A wire feed roll runs at welding voltage, up to 113 V, while the steel arbor that drives it must stay dead. At the roll's outer face something has to keep the two apart.

From that face outward, on the arbor's axis: the roll is 30 mm in diameter with an 18 mm bore, filled by an insulating hub that ends level with the face. The arbor's 9.97 mm seat goes on for 1.0 mm past the face, then steps down to an M8 thread. A steel washer, 21 mm across and 8.2 mm in the bore, and a nut follow; they must clamp the roll through your part. No drive torque passes through it. Keep every surface path from roll to steel at 3.8 mm or more, and stay inside the roll's rim. Metal dust and damp are normal. 300 a year.

The surface paths set both diameters. Inward, from the roll's bore at radius 9 mm to the arbor, a 10.1 mm hole leaves about 3.9 mm. Outward, the path runs over the rim: with 26 mm outside and 1.5 mm of thickness it is 1.5 + (13 - 10.5) = 4.0 mm to the steel washer. If both washers sit off centre by their play, 3.8 mm remain.

The thickness has a second job. The arbor's seat stands 1.0 mm past the roll, so a 1.5 mm washer leaves 0.5 mm before the steel washer could land on the step. The nut therefore always clamps the roll.

Phenolic laminate insulates and takes steady pressure from a nut with less creep than a soft plastic. At 26 mm the washer stays 2 mm inside the roll's rim, clear of the wire. It is turned from rod, parted off and faced, with no tool to pay for.

CAD program (FreeCAD, mm):

```python
"""Roll insulator."""

import FreeCAD as App
import Part
from FreeCAD import Vector

ROLL_INSULATOR = (26, 1.5)


def ring(bore, outside, z):
    height = z[1] - z[0]
    body = Part.makeCylinder(outside / 2, height, Vector(0, 0, z[0]))
    return body.cut(Part.makeCylinder(bore / 2, height, Vector(0, 0, z[0])))


def spacer(bore, outside, length):
    return ring(bore, outside, (0, length))


FEED_SEAT_D = 10

result = spacer(FEED_SEAT_D + 0.1, *ROLL_INSULATOR)
Part.show(result)
```
